- Job: cross shaft of the lift in a patient tilt table. It ties two lift arms together and passes the actuator's torque to both.
- Datum: middle of the table, on the shaft's axis.
- Arms: steel plates welded to the shaft's ends, inner faces at 283 mm each side. Each has a round root of 37 mm radius about the axis.
- A 20 mm pivot pin pokes 2 mm through each arm's inner face, on the axis, and must stay free.
- Cranks: two 10 mm steel plates, 33 mm apart, centred 120 mm to the right. They are slid on from one end, bored to suit and welded.
- Load: the actuator pushes the cranks with up to 10 kN, giving up to 1,900 N m, shared by both arms.
- Indoors, wiped with disinfectant.
- 150 a year.

The shaft sees torsion and bending together, and its ends must stay open for the pivot pins. A round tube answers both, and the cranks can slide along it to their place. I take 60 x 3 mm S355 tube, sawn square to 566 mm, with no other machining.

If the arms share the torque, each side carries 950 N m, which is 65 MPa in shear. The 10 kN push, 163 mm from the near arm, bends the tube by 10,000 × 163 × 403 ÷ 566 = 1.16 million N mm, or 159 MPa. Together that makes about 195 MPa, against a yield of 355 MPa.

The 60 mm outside leaves a 7 mm land on the arm's 37 mm root for a fillet weld all round. The 54 mm bore clears the pin tips easily. The tube is powder coated with its welded frame.

The part in build123d (millimetres):

```python
"""Torque tube."""

from build123d import *

PLATE = 10
FINGER_GAP = 27  # between frames that pass or close on each other; IEC 60601-1 asks for 25
RAIL_W = 50
RAIL_Y = 345
RAIL_IN = RAIL_Y - RAIL_W / 2
TORQUE_D = 60
TORQUE_WALL = 3
ARM_Y = RAIL_IN - FINGER_GAP - PLATE  # inner face of a lift arm
Y = Vector(0, 1, 0)
Z = Vector(0, 0, 1)
UP = (Align.CENTER, Align.CENTER, Align.MIN)


def on(point, way=Z, x=None):
    return Plane(Vector(point), x_dir=x, z_dir=way).location


def round_bar(d, points, way, length, mode=Mode.ADD):
    with Locations(*[on(p, way) for p in points]):
        Cylinder(d / 2, length, align=UP, mode=mode)


def drill(d, points, way, depth):
    round_bar(d, points, way, depth, Mode.SUBTRACT)


d = TORQUE_D
wall = TORQUE_WALL
half = ARM_Y

with BuildPart() as tube:
    round_bar(d, [(0, -half, 0)], Y, 2 * half)
    drill(d - 2 * wall, [(0, -half, 0)], Y, 2 * half)

result = tube.part
```
